A toy robot's right arm hangs on a ball, split by an upright plane into front and back halves. Design the back half. Measure from the ball's centre.

- Front half: a central Ø4.6 post ends 2.3 mm behind the split, cored for a 2.3 mm tapping screw.
- Arm link: 8 mm wide, reaching 1.5 mm behind the split. It swings on the post from 18° below level to 22° above, and must stop there.
- An O-ring, 4.5 x 1, lies round the post behind the link, squeezed to 0.8 mm.
- Body wall: 8.8 to 10.4 mm inboard, bore Ø8.2. An O-ring, 8 x 1.5, lies against its inner face, squeezed to 1.15 mm.
- Body stop: a rib 4.3 mm above centre, from the wall to 13.6 mm inboard, starting 5.6 mm behind the split. The arm swings 99° back from hanging.
- Body and arm leave a hollow of at least 11.9 mm radius outboard of the centre. Inboard, the body's hollow is fuller than a ball: it curves in gently to 10 mm round the bore's axis at the wall.
- Torque: 0.34 N·m about either axis.
- Yearly need: 100,000.

Two joints meet here, so most faces follow from the rings. The outside is half a ball of 11.5 mm radius in white ABS, 1.5 mm thick. Toward the body it is fuller than a ball, like the hollow there, and ends in a flat of 9.6 mm radius.

A hollow Ø8 peg passes through the body wall to a Ø11.5 flange. The ball's flat is 8.64 mm inboard at the bore's edge, so the ring draws the ball in by 0.16 mm until it bears on the wall. A flange face 11.55 mm inboard, 1.15 mm from the wall, would then squeeze the ring only to 1.31 mm. So the face is 11.39 mm inboard: 0.99 mm from the wall, and 1.15 mm once the ball bears. The front half's flange and lug must sit 0.16 mm further outboard too, with the face at 11.39 mm, which is asked of that half's designer. The wall traps the flange once the body closes. A lug on it reaches 8.5 mm down and 3 mm back; that corner meets the body's rib at 99°. It touches 7.9 mm from the axis, so 0.34 N·m is 43 N on the lug.

The screw's boss ends 2.3 mm behind the split, so it lands on the post and leaves 0.8 mm for the small ring, however hard the screw is driven. A slot 1.65 mm deep clears the link, and its two ends stop the lift. The screw's head sinks into a Ø4.9 well. Moulding pulls the half straight off the split plane.

The part in build123d (millimetres):

```python
"""Right shoulder rear."""

import math
from functools import cache
from build123d import *

SHOULDER_X = 35
ARM_LIFT = 40
THIN = 1.5
DRAFT = 0.7
CLEAR_D = 2.6
WELL_D = 4.9
TUBE_D = 7.2
SPIGOT_D = 3.9
SPIGOT_H = 0.9
SEAT = 2.4
BEARING_X = (24.6, 26.2)
PEG_D = 8
RING_GAP = 1.15
BALL_DRAW = 0.16  # the ring draws the ball in so far, until its flat bears on the wall
STOP_LUG = (8.5, 3)
BALL_R = 11.5
BALL_FLAT = -8.7
ARM_LINK_T = 3
ARM_LINK_W = 8
ARM_LINK_WAY = -18
PIVOT_RING = 0.8
CUT = Mode.SUBTRACT
KEEP = Mode.INTERSECT
FRONT = Plane((0, 0, 0), x_dir=(1, 0, 0), z_dir=(0, -1, 0))  # sketches in (x, z), extruded toward the front
AHEAD, BACK, LEFT, RIGHT, UP, DOWN = (Vector(v) for v in ((0, -1, 0), (0, 1, 0), (1, 0, 0), (-1, 0, 0), (0, 0, 1), (0, 0, -1)))


def box(x0, x1, y0, y1, z0, z1):
    return Solid.make_box(abs(x1 - x0), abs(y1 - y0), abs(z1 - z0), Plane((min(x0, x1), min(y0, y1), min(z0, z1))))


def across(u, v, start, end, d, taper=0.0):
    """A round along x through (y, z)."""
    return rod((start, u, v), (end, u, v), d, taper)


def rod(a, b, d, taper=0.0):
    """A round from a to b, d across at a and opening toward b by taper degrees."""
    a, run = Vector(a), Vector(b) - Vector(a)
    if not taper:
        return Solid.make_cylinder(d / 2, run.length, Plane(a, z_dir=run))
    return Solid.make_cone(d / 2, d / 2 + run.length * math.tan(math.radians(taper)), run.length, Plane(a, z_dir=run))


def outline(*points, r=0.0, both=False, smooth=False):
    """A face through points, with corners of radius r; both: the points are its right half; smooth: on a spline."""
    with BuildSketch(mode=Mode.PRIVATE) as shape:
        with BuildLine():
            if smooth and both:
                mirror(Spline(*points, tangents=((1, 0), (-1, 0)), tangent_scalars=(1, 1)), Plane.YZ)
            elif smooth:
                Spline(*points, periodic=True)
            else:
                Polyline(*points, *((-u, v) for u, v in reversed(points) if both and u), close=True)
        make_face()
        if r:
            fillet(shape.vertices(), r)
    return shape.sketch.face()


def prism(plane, face, start, end, taper=0.0):
    """The face, drawn on plane, extruded from start to end; it narrows toward end by taper degrees, or widens if that is negative."""
    solid = Solid.extrude(face, (0, 0, end - start))
    if taper:
        solid = solid.draft(solid.faces().sort_by(Axis.Z)[1:-1], Plane((0, 0, 0), z_dir=(0, 0, end - start)), taper)
    return solid.moved(plane.offset(start).location)


def turned(axis, *points, r=0.0):
    """A solid of revolution about X or Z through the points (along, radius)."""
    plane = Plane.XY.rotated((-50, 0, 0)) if axis == Axis.X else Plane((0, 0, 0), x_dir=(0, 0, 1), z_dir=(0.6, -0.8, 0))
    return Solid.revolve(outline(*points, r=r).moved(plane.location), 360, axis)


def half(way, at=0.0):
    """All that lies beyond the parting, seen along way."""
    return Solid.make_box(400, 400, 200, Plane(Vector(way) * at, z_dir=way)).moved(Location(Plane((0, 0, 0), z_dir=way).from_local_coords((-200, -200, 0))))


def wells(places, way, reach=45, spigot=True):
    """Counterbored screw holes, sunk from outside against way."""
    way = Vector(way)
    add([rod(at - way * 0.5, at + way * 3, CLEAR_D).fuse(rod(at + way * SEAT, at + way * reach, WELL_D, DRAFT),
         *[rod(at + way * (SPIGOT_H + 0.1), at - way * 0.5, SPIGOT_D + 0.1, 3)] * spigot) for at in map(Vector, places)], mode=CUT)


def shoulder_ball(grow=0.0):
    """The shoulder's outer form, about its centre."""
    flat, r = BALL_FLAT - grow, BALL_R + grow
    with BuildPart() as form:
        with BuildSketch(Plane.XY.rotated((-50, 0, 0))):
            with BuildLine():
                Polyline((r, 0), (flat - 0.15, 0), (flat + 0.35, r - 1.9))
                TangentArc((0, r), (flat + 0.35, r - 1.9), tangent=(-1, 0))
                RadiusArc((0, r), (r, 0), r)
            make_face()
        revolve(axis=Axis.X)
    return form.part


def shoulder_openings(way):
    """The bore of the peg, and the slot in which the arm's link swings."""
    slot = [(r * math.cos(a := math.radians(turn)) - s * (ARM_LINK_W / 2 + 0.02) * math.sin(a), r * math.sin(a) + s * (ARM_LINK_W / 2 + 0.02) * math.cos(a))
            for turn, r, s in ((ARM_LINK_WAY, 6, -1), (ARM_LINK_WAY, 16, -1), (ARM_LINK_WAY + ARM_LIFT, 16, 1), (ARM_LINK_WAY + ARM_LIFT, 6, 1))]
    return [across(0, 0, -15, -6, PEG_D - 3.2), prism(FRONT, outline(*slot), way.Y, -way.Y * (ARM_LINK_T / 2 + 0.15))]


def shoulder_half(way):
    """Half a ball with its flanged peg; the lug on the flange meets the torso's stops."""
    flange = BEARING_X[0] - RING_GAP - SHOULDER_X + BALL_DRAW
    face = ARM_LINK_T / 2 + PIVOT_RING * (way == BACK)
    with BuildPart() as room:
        add(shoulder_ball(-THIN))
        add(rod(way * face, way * 12, TUBE_D, DRAFT), mode=CUT)
    add(shoulder_ball())
    add(turned(Axis.X, (-5, 0), (-5, PEG_D / 2), (flange, PEG_D / 2), (flange - 0.06, 5.75), (flange - 2, 5.75), (flange - 2.3, 0)))
    add(box(flange - 1.95, flange - 0.1, -STOP_LUG[1], STOP_LUG[1], -STOP_LUG[0], -4))
    add(half(way), mode=KEEP)
    add(room.part, mode=CUT)
    add(shoulder_openings(way), mode=CUT)
    return face


@cache
def make_left_shoulder_rear():
    with BuildPart() as shoulder:
        wells([BACK * shoulder_half(BACK)], BACK, 12, spigot=False)
    return shoulder.part


piece = make_left_shoulder_rear()

with BuildPart() as other:
    add(mirror(piece, Plane.YZ, mode=Mode.PRIVATE))

result = other.part
```
